The right end wall of a mulching head carries the rotor and its motor. Datum: rotor axis, x forward, z up.

- Bearing housing: 130 mm spigot, six M12 on 156 mm.
- Hydraulic motor at x −137, z 315: 101.6 mm spigot, two M12 bolts 146 mm apart, square to the line between the axes. It must slide 6 mm each way along that line to tension a belt, which loads the motor with about 5 kN.
- Flap hinge: M12 bolt at x 104, z 207.
- Skid on the outer face, M12 at (−266, −139), (68, −151), (229, −90). It must also fit 24 and 48 mm lower; it has three, two and one holes there, stacked upward at 24 mm.
- Guard bracket: M10 at (−282, 26), (−257, 4), (−280, −18).

The chamber's shell welds to the inner face, within x −241 to 110 and up to z 211. A skid may take 14 kN. Ground: z −218. 60 a year.

Rotor, motor and hinge must keep their places to one another, so one flat plate holds all three. It is 12 mm S355, laser-cut, which gives the M12 screws one diameter of thread and needs no nuts inside the chamber.

The lower part surrounds the shell and ends above z −198, so the skid meets the ground first. A tower rises to z 448 for the motor. The motor's opening is a slot 102.2 mm wide, and its bolt holes are slots of 13.5 mm. All have 12 mm between end centres, along the belt's line, for the 6 mm each way.

For the skid's three heights the wall has one thread at the rear, two in the middle and three in front, 24 mm apart going down. With the skid's own stacks, every setting has all three screws.

The bearing's bore is 130.3 mm. No hole round it stays empty: even one of 6 mm would open the chamber beside the rotor, so that grit and splinters could fly out. Each setting leaves three skid threads free. The skid covers them at its top setting, but bares one when it is 24 mm lower and two when it is 48 mm lower, so the free ones are plugged with M12 set screws 12 mm long, set with thread locker. When the height changes, they move to the threads then free. Threads are masked from the coat. The motor's seat and the faces under its nuts' washers are masked too, since only friction holds the motor along its slots and a coat would creep. On bare steel two M12 bolts of class 8.8, at about 40 kN each, hold 2 × 40 × 0.15 = 12 kN against the belt's 5 kN. A nut alone has under 40 mm² to bear on beside its slot, over 1000 N/mm², and would sink in: each has a hardened washer, 35 mm across and 5 mm thick. The bolts are 50 mm long, since the motor's flange, the wall, the washer and the lock nut take 16 + 12 + 5 + 14.4 = 47.4 mm.

The part in OpenSCAD (millimetres):

```openscad
// Side wall right.

$fn = 180;

CLEAR_12 = 13.5;
SAE_B = [101.6, 146];
WALL_T = 12;
HOUSING_D = 130;
HOUSING_PCD = 156;
MOTOR_AT = [-137, 315];
BELT_ANGLE = atan2(MOTOR_AT[1], MOTOR_AT[0]);
FLAP_HINGE = [104, 207];
SKID_BOLTS = [[-266, -139], [68, -151], [229, -90]];
SKID_STEP = 24;  // the skids go one or two steps lower, for three cutting heights
SKID_HOLES = [3, 2, 1];  // over each bolt, in the skid; where it has no room for three, the wall has more threads below; set screws plug the free ones
GUARD_BOLTS = [[-282, 26], [-257, 4], [-280, -18]];
eps = 0.01;

function step_from(point, length, degrees) =
    point + length * [cos(degrees), sin(degrees)];

function bolt_circle(pcd, count, centre = [0, 0], start = 0) =
    [for (k = [0 : count - 1]) step_from(centre, pcd / 2, start + 360 * k / count)];

function unit(v) = v / norm(v);

// Points of the arc of radius r that rounds corner p between its neighbours.
function corner_arc(before, p, after, r) =
    let (
        back = unit(before - p),
        on = unit(after - p),
        half = acos(back * on) / 2,
        centre = p + unit(back + on) * r / sin(half),
        from = p + back * r / tan(half) - centre,
        start = atan2(from[1], from[0]),
        sweep = sign(cross(-back, on)) * (180 - 2 * half),
        steps = max(2, ceil($fn * abs(sweep) / 360))
    )
    [for (i = [0 : steps]) step_from(centre, r, start + sweep * i / steps)];

// Straights through the corners; a corner's third number is its radius.
module outline(corners) {
    n = len(corners);
    points = [for (c = corners) [c[0], c[1]]];
    polygon([
        for (k = [0 : n - 1])
            each len(corners[k]) < 3
                ? [points[k]]
                : corner_arc(points[(k + n - 1) % n], points[k], points[(k + 1) % n], corners[k][2])
    ]);
}

module holes(d, points) {
    for (p = points) translate(p) circle(d = d);
}

module slot(separation, d, rotation) {
    rotate(rotation)
        hull()
            for (x = [-separation / 2, separation / 2]) translate([x, 0]) circle(d = d);
}

MOTOR_BOLTS = bolt_circle(SAE_B[1], 2, MOTOR_AT, BELT_ANGLE + 90);
tower = true;

module wall() {
    rotate([90, 0, 0])
        linear_extrude(height = WALL_T, center = true)
            difference() {
                union() {
                    outline([
                        [-304, -160, 30], [-230, -186, 40], [90, -198, 200], [300, -140, 110],
                        [338, -10, 60], [328, 60, 10], [140, 200, 30], [106, 242, 22],
                        [70, 220, 20], [-140, 222, 40], [-225, 172, 60], [-300, 96, 30]
                    ]);
                    if (tower)
                        outline([[62, 205], [-60, 448, 60], [-226, 448, 70], [-274, 318, 90], [-232, 150]]);
                }
                if (tower) {
                    // the motor's SAE B face slides to tension the belt; friction holds it, so its seat stays bare
                    translate(MOTOR_AT) slot(12, SAE_B[0] + 0.6, BELT_ANGLE);
                    for (p = MOTOR_BOLTS) translate(p) slot(12, CLEAR_12, BELT_ANGLE);
                }
                holes(HOUSING_D + 0.3, [[0, 0]]);
                holes(12, bolt_circle(HOUSING_PCD, 6));
                holes(12, [
                    for (i = [0 : len(SKID_BOLTS) - 1], k = [0 : max(SKID_HOLES) - SKID_HOLES[i]])
                        SKID_BOLTS[i] - [0, k * SKID_STEP]
                ]);
                holes(10, GUARD_BOLTS);
                holes(CLEAR_12, [FLAP_HINGE]);
            }
}

wall();
```
